This ring fixes a motor shaft's position along its axis: it holds the rear bearing in an aluminium end shield, just behind a brake with a 0.5 mm gap.

- Datum: the shoulder in the shield, z = 0, z toward the brake.
- Shield: bore 80 JS6, 26.5 deep; the hole through the shoulder is 62.
- Bearing: outer ring 72 across, from z = 2.5 to 21.5.
- Clamping ring: thread M74 x 1 from z = 24.5 to 29.5. It presses the bearing toward the shoulder.
- Brake body: screwed to the shield at z = 26.5. Its recess, 80 across with its floor at z = 30.0, needs centring.
- A shaft nut, 45 across, turns inside the shoulder.
- Loads: 500 N along the shaft either way, 0.5 kN across.
- Up to 120 °C; the shield outgrows steel by 0.0008 mm a kelvin here.
- 3,000 a year.

The bearing must not shift along the shaft, hot or cold, or the brake's gap goes with it. A C45 steel ring grows with the bearing and takes a fine thread that aluminium would not hold as well. It is turned from tube, with outside, bore and thread in one chucking.

The outside is 80.1, pressed in by 0.1, and even the loosest pair is tight to about 120 °C. Should it loosen beyond that, it still cannot leave: its length of 29.9 ends 0.1 short of the brake's recess floor.

That same nose, 79.9 across, centres the brake. A 2.5 mm lip with a 62 mm bore backs the bearing's outer ring and clears the shaft nut.

The bearing goes in through the M74 thread, whose crests stand at about 72.9. A relief, 74.5 across and 2 wide, ends the thread. The bore is 72 H6, finished after pressing in, because pressing distorts it.

The model, in FreeCAD:

```python
"""Rear bearing seat. Steel ring in which the fixed bearing is clamped against a lip; thread M74 x 1."""

import FreeCAD as App
import Part
from FreeCAD import Vector

LEAD_IN = 0.5  # chamfer of bores, spigots and shaft steps
FLANGE_T = 17
HOUSING_L = 358
HOUSING_END_AT = FLANGE_T + HOUSING_L
REGISTER_PLAY = 0.1
REAR_BEARING = (30, 72, 19)  # 6306, fixed: both rings are clamped
REAR_BEARING_END_AT = HOUSING_END_AT
REAR_BEARING_AT = REAR_BEARING_END_AT - REAR_BEARING[2]
SEAT_FIT = 0.1
SEAT_LIP_T = 2.5
REAR_SEAT_D, REAR_SEAT_PLAY = 80, 0.01  # steel ring for the fixed bearing, 72 H6; the bore is sized last, bored after pressing in
CLAMP_D = 74
CLAMP_L = 8
CLAMP_THREAD_L = 5
CLAMP_AT = REAR_BEARING_AT - CLAMP_L
CLAMP_RELIEF_D, CLAMP_RELIEF_W = 74.5, 2
BRAKE_BACK_AT = 351
BRAKE_PILOT_D, BRAKE_PILOT_DEPTH = 80, 3.5  # the nose of the rear bearing's seat centres it
REAR_SEAT_END_PLAY = 0.1  # the floor of that recess shuts the seat in against the shield's shoulder
BRAKE_PILOT_L = BRAKE_PILOT_DEPTH - REAR_SEAT_END_PLAY
REAR_SEAT_AT = BRAKE_BACK_AT - BRAKE_PILOT_L
REAR_SEAT_THREAD_L = CLAMP_AT - REAR_SEAT_AT + CLAMP_THREAD_L + LEAD_IN
REAR_HOLE_D = 62


def turned(*outline):
    """A body of revolution about z. Each corner is (diameter, z)."""
    points = [Vector(d / 2, 0, z) for d, z in outline]
    half = Part.Face(Part.makePolygon(points + points[:1]))
    return half.revolve(Vector(0, 0, 0), Vector(0, 0, 1), 360)


def rear_seat_outlines():
    """(diameter, z) outside and inside, each from the nose at z = 0 to the back."""
    d, pilot, bore, c = REAR_SEAT_D + SEAT_FIT, BRAKE_PILOT_D - REGISTER_PLAY, REAR_BEARING[1] + REAR_SEAT_PLAY, LEAD_IN
    lip, relief = REAR_BEARING_END_AT - REAR_SEAT_AT, REAR_SEAT_THREAD_L
    back = lip + SEAT_LIP_T
    outside = [(pilot - 2 * c, 0), (pilot, c), (pilot, BRAKE_PILOT_L), (d, BRAKE_PILOT_L + c), (d, back - 2 * c), (d - 4 * c, back)]
    inside = [(CLAMP_D, 0), (CLAMP_D, relief), (CLAMP_RELIEF_D, relief), (CLAMP_RELIEF_D, relief + CLAMP_RELIEF_W), (bore + 2 * c, relief + CLAMP_RELIEF_W), (bore, relief + CLAMP_RELIEF_W + c),
              (bore, lip), (REAR_HOLE_D, lip), (REAR_HOLE_D, back)]
    return outside, inside


outside, inside = rear_seat_outlines()
seat = turned(*outside, *reversed(inside))

result = seat
Part.show(result)
```
